A UAV's nose leg hangs on this shaft and steers with it. Heights are from the shaft's lower end, which is 393 mm above the ground.
- 0 to 20 mm: a clamping block with a 17 mm bore, keyed by an M5 cross bolt at 10 mm.
- 20 to 41 mm: the leg's head, 17 mm bore with a 1.5 mm chamfer at its top.
- 45 to 57 and 101.35 to 113.35 mm: inner rings of two 6203 bearings, 17 mm bore.
- 113.45 to 134.1 mm: the steering arm's hub, 12.03 mm bore, held by a 4 mm spring pin at 123.1 mm, square to the M5 bolt.
- Wheel load: 370 N upward, 34 mm behind the axis, and 185 N sideways at the ground. Steering torque 3 N m.
- Wet grass and grit.

The hardest-worked stretch runs from the leg's head to the lower bearing. At its start the sideways load gives 185 × 434 = 80 N m, and the upward load's offset raises the total to 81. On a 16.96 mm shaft that is 170 MPa, before the notch at the step. I use quenched and tempered 42CrMo4, which has ample room above that, and turn a 1.5 mm fillet under the collar; the leg's chamfer clears it.

The collar, 23 × 4 mm, passes the wheel's push from the leg straight into the lower inner ring. Below it the shaft is 16.96 mm, so leg and block slide on by hand. Above it the journal is 17.01 mm for a light press in the bearings. The top steps down to 12 mm for the arm, so the bearings slip over it. The cross holes, 5.1 and 4 mm, stand where little bending is left. Zinc plating keeps rust off.

The model, in FreeCAD:

```python
"""Steering shaft."""

import math
import FreeCAD as App
import Part
from FreeCAD import Vector

LEAD_IN = 0.5
SEAT_PRESS = 0.01
BAR = 12.7
BAR_Z = 500
BAR_TOP = BAR_Z + BAR / 2
SERVO_LUG_Z = (-10, -7.5)
ARM_Z = (3, 6)
STEER_SERVO_Y = 290
NOSE_FLOOR_T = 4.76
SHAFT_D = 17
SLIP_D = 16.96
COLLAR = (23, 4)
SHAFT_FILLET = 1.5
ARM_SEAT_D = 12
JOURNAL_D = SHAFT_D + SEAT_PRESS
BLOCK_Z = 393
BLOCK_H = 20
LEG_HEAD = (52, 21)
X = Vector(1, 0, 0)
Y = Vector(0, 1, 0)
Z = Vector(0, 0, 1)


def drilled(at, along, d, length):
    return Vector(*at), along, d, length + 1  # depth: to the drill's shoulder


def drill(piece, bores, lead=3):
    """Cuts the holes out of the piece that is being built."""
    for at, along, d, depth in bores:
        piece = piece.cut(Part.makeCylinder(d / 2, lead + depth, at - along * lead, along))
    return piece


STEER_SERVO = Vector(0, STEER_SERVO_Y, BAR_TOP + NOSE_FLOOR_T - SERVO_LUG_Z[0])
STEER_ARM_Z = STEER_SERVO.z + ARM_Z[1]
SHAFT_L, COLLAR_Z, BLOCK_BOLT_Z, ARM_PIN_Z = STEER_ARM_Z - BLOCK_Z, BLOCK_H + LEG_HEAD[1], BLOCK_H / 2, STEER_ARM_Z - 11
JOURNAL_Z = BAR_TOP - BLOCK_Z - LEAD_IN  # where the bearings' seat ends, and the arm's begins


def shaft_holes():
    return [drilled((SHAFT_D / 2, 0, BLOCK_BOLT_Z), -X, 5.1, SHAFT_D),
            drilled((0, ARM_SEAT_D / 2, ARM_PIN_Z - BLOCK_Z), -Y, 4, ARM_SEAT_D)]


r, slip, top, collar = JOURNAL_D / 2, SLIP_D / 2, ARM_SEAT_D / 2, COLLAR_Z + COLLAR[1]

lower = Part.makePolygon([Vector(x, 0, z) for x, z in [
    (0, 0), (slip - LEAD_IN, 0), (slip, LEAD_IN), (slip, COLLAR_Z - SHAFT_FILLET)]])
bend = SHAFT_FILLET * (1 - math.sqrt(0.5))
fillet = Part.Arc(Vector(slip, 0, COLLAR_Z - SHAFT_FILLET),
                  Vector(slip + bend, 0, COLLAR_Z - bend),
                  Vector(slip + SHAFT_FILLET, 0, COLLAR_Z)).toShape()
upper = Part.makePolygon([Vector(x, 0, z) for x, z in [
    (slip + SHAFT_FILLET, COLLAR_Z), (COLLAR[0] / 2, COLLAR_Z), (COLLAR[0] / 2, collar), (r, collar),
    (r, JOURNAL_Z - LEAD_IN), (r - LEAD_IN, JOURNAL_Z), (top, JOURNAL_Z), (top, SHAFT_L - LEAD_IN),
    (top - LEAD_IN, SHAFT_L), (0, SHAFT_L), (0, 0)]])
profile = Part.Face(Part.Wire(lower.Edges + [fillet] + upper.Edges))

shaft = profile.revolve(Vector(0, 0, 0), Z, 360)
shaft = drill(shaft, shaft_holes())

result = shaft
Part.show(result)
```
